Between the removable top cover of a drone's fuselage and the wing behind it there is a wedge-shaped gap. Design the piece that closes it and gives the cover's seal something to rest on. It stays on the wing.

Datum: the lower corner of the wing's leading edge, on the centreline. The leading edge leans aft 30 mm in 143 mm of height. The cover ends 1.3 mm ahead of the datum and is 2 mm thick. Its outside starts 9 mm up at the sides, rises 29 mm over a 40 mm chamfer, and crowns 43 mm above its edge in the middle. Inside its edge runs foam tape, 12 mm wide and 3 mm thick, which seals when squeezed to 2.1 mm. The fuselage is 488.5 mm wide inside.

It sees rain and airflow, with no other load. 24 a year.

The gap grows from about 3 mm at the cover's edge to 12 mm at its crown, and the piece must follow two different surfaces. Sintered PA12 makes that shape directly, in one piece 488 mm wide.

There are three surfaces to it. The outer one carries on the cover's shape back to the wing and starts 0.6 mm behind the cover's end, so the cover lifts off freely. In front, a 2 mm ledge reaches 13.3 mm ahead of the outer surface. It lies 4.1 mm below the cover's outside: 2 mm of cover and 2.1 mm of squeezed tape.

At the back, a 2 mm web lies on the leading edge with 0.1 mm left for adhesive. It gives the bond an area, where the thin edges alone would peel. With only airflow to carry, nothing needs to be thicker.

The model, in CadQuery:

```python
"""Saddle. Bonded on the wing's leading edge; it closes the gap behind the cover.

x runs to the left wing tip, y aft, z up. The brief's datum is at (0, 0, 705), so the origin lies 705 mm below it."""

import math
import cadquery as cq

TUB_T = 0.76
GAP = 0.1  # bond line
WALL = 2
WING_Z = 705
WING_NOSE = (30, 143)  # the leading edge rises straight from (0, 0) toward this corner, in (y, z)
HALF, BELLY = 245, 310
SIDE = HALF - TUB_T
END, COVER_Z = -1, 714  # the aft end of the cover's lower edge
COVER_CHAMFER, COVER_CROWN, COVER_T = (40, 29), 42, 2
SHOULDER_R, CROWN_R = 12, 1500
SEAL_W = 12
SEAL_SEAT = 2.1


def under_cover(depth, y0, y1):
    """All that lies under the cover's top, or so much further in, from y0 aft to y1.

    Chamfered edges and a crowned top, up from the cover's lower edge."""
    run, rise = COVER_CHAMFER
    crown = rise + (COVER_CROWN - rise) * 2
    steep, flat = math.atan2(rise, run), math.atan2(crown - rise, HALF - run)
    middle = (steep + flat) / 2

    # shoulder between the chamfer and the top
    reach = SHOULDER_R / math.cos((steep - flat) / 2)
    x = HALF - run - reach * math.sin(middle)
    z = COVER_Z + rise - reach * math.cos(middle)
    r = SHOULDER_R - depth
    low, mid, high = [(x + r * math.sin(a), z + r * math.cos(a)) for a in (steep, middle, flat)]

    # crown
    centre = COVER_Z + crown - CROWN_R / math.cos(flat)
    r = CROWN_R - depth
    bend = (r * math.sin(flat), centre + r * math.cos(flat))

    side = (HALF + 20 - depth * math.sin(steep), COVER_Z - 20 * rise / run - depth * math.cos(steep))
    return (
        cq.Workplane("XZ", origin=(0, y1, 0))
        .moveTo(-side[0], BELLY)
        .lineTo(-side[0], side[1])
        .lineTo(-low[0], low[1])
        .threePointArc((-mid[0], mid[1]), (-high[0], high[1]))
        .lineTo(-bend[0], bend[1])
        .threePointArc((0, centre + r), bend)
        .lineTo(*high)
        .threePointArc(mid, low)
        .lineTo(*side)
        .lineTo(side[0], BELLY)
        .close()
        .extrude(y1 - y0)
    )


def behind_nose(gap, z0, z1, half):
    """All that lies aft of the wing's leading edge, moved out by gap."""
    run, rise = WING_NOSE
    shift = gap * math.hypot(run, rise) / rise
    return (
        cq.Workplane("YZ", origin=(0, 0, WING_Z))
        .polyline([(z0 * run / rise - shift, z0), (z1 * run / rise - shift, z1), (40, z1), (40, z0)])
        .close()
        .extrude(half, both=True)
    )


# the bonding web
web = behind_nose(GAP + WALL, 8, 60, SIDE - 1).intersect(
    under_cover(COVER_T + SEAL_SEAT + 1, -5, 30)
)

# carries on the cover's surface beyond its end, and reaches under its seal
ledge = (
    under_cover(0, END + 0.3, 29)
    .union(under_cover(COVER_T + SEAL_SEAT, END - SEAL_W - 1, END + 0.3))
    .cut(under_cover(COVER_T + SEAL_SEAT + WALL, -60, 40))
    .intersect(cq.Workplane("XY").box(2 * (SIDE - 0.3), 200, 2000))
)

result = web.union(ledge).cut(behind_nose(GAP, 0, 60, HALF))
```
